This part carries the identification of a coiled laboratory column, readable from above after an oven at 325 °C. It needs a flat area of 60 x 12 mm in clear view.

It lies on a seven-sided ring of 1.5 mm stainless 304 wire, joined to two neighbouring sides. Measured from the ring's axis, the sides' centre lines are 85.5 mm out at their middles, 25.7° either side of the corner between them. At that corner the wire rises out of the plane over a width of 21.4 mm, at radius 90.35 mm, and a post stands there with its inner face at 88.4 mm. The part's middle sits 10° round from the post.

A matching ring 5 mm above hides whatever lies beyond 84.8 mm at mid-side. Keep it inside the ring's corners, 91.5 mm out, so that hands don't catch it. Weight counts. Make 20,000 a year.

Stainless 304 sheet stands the oven and welds to the ring without mixing steels. At this volume it is blanked from strip in one stroke, then tumbled. At 0.6 mm it weighs about 8 g.

The outer edge is an arc of 91 mm radius about the ring's axis, just inside the corners. The blank is 84 mm long and 25 mm wide, so it reaches inward well past the upper ring and leaves about 60 x 13 mm in view. It rests on roughly 47 mm of one side and 19 mm of the other.

A notch 22 mm wide lets the raised corner through with 0.3 mm to spare at each end. Its floor is 88 mm from the axis, 0.4 mm short of the post. The outer corners are rounded to 12 mm, the inner ones to 4 mm and those of the notch to 1 mm, which suits both the die and the fingers.

The part in FreeCAD (millimetres):

```python
"""Tag. A segment of a circle about the ring's axis, with rounded ends and a notch round the post.

The origin is the middle of the 84 x 25 mm blank, on its underside. +x points outward; the ring's axis is at x = -78.5.
"""

import math

import FreeCAD as App
import Part
from FreeCAD import Vector

CORNER_WIDTH = 19
TAG_LENGTH = 84
TAG_WIDTH = 25
TAG_THICK = 0.6
TAG_R = 91  # it laps over two feet of the lower ring
TAG_OUTER_CORNER = 12
TAG_INNER_CORNER = 4
TAG_OFFSET = 10  # degrees from that post
NOTCH_WIDTH = CORNER_WIDTH + 3  # clears the ring's raised corner
NOTCH_DEPTH = 3
NOTCH_CORNER = 1


def upright_edges(shape):
    return [e for e in shape.Edges if e.BoundBox.ZLength > TAG_THICK / 2]


centre = Vector(TAG_WIDTH / 2 - TAG_R, 0, 0)
left = -TAG_WIDTH / 2
right = centre.x + math.sqrt(TAG_R**2 - (TAG_LENGTH / 2) ** 2)  # where the circle meets the ends
a = Vector(right, -TAG_LENGTH / 2, 0)
b = Vector(right, TAG_LENGTH / 2, 0)
c = Vector(left, TAG_LENGTH / 2, 0)
d = Vector(left, -TAG_LENGTH / 2, 0)
outline = Part.Wire([
    Part.Arc(a, Vector(TAG_WIDTH / 2, 0, 0), b).toShape(),
    Part.LineSegment(b, c).toShape(),
    Part.LineSegment(c, d).toShape(),
    Part.LineSegment(d, a).toShape(),
])
tag = Part.Face(outline).extrude(Vector(0, 0, TAG_THICK))

outer = [e for e in upright_edges(tag) if e.CenterOfMass.x > left + 1]
tag = tag.makeFillet(TAG_OUTER_CORNER, outer)
inner = [e for e in upright_edges(tag) if e.CenterOfMass.x < left + 0.01]
tag = tag.makeFillet(TAG_INNER_CORNER, inner)

notch = Part.makeBox(
    2 * NOTCH_DEPTH, NOTCH_WIDTH, TAG_THICK, Vector(TAG_R - NOTCH_DEPTH, -NOTCH_WIDTH / 2, 0)
)
turn = App.Rotation(Vector(0, 0, 1), TAG_OFFSET)
notch.Placement = App.Placement(centre, turn)
tag = tag.cut(notch)

notch_centre = centre + turn.multVec(Vector(TAG_R, 0, 0))
corners = [
    e for e in upright_edges(tag)
    if (e.CenterOfMass - notch_centre).Length < NOTCH_WIDTH / 2 + NOTCH_DEPTH
]
tag = tag.makeFillet(NOTCH_CORNER, corners)

result = tag
Part.show(result)
```
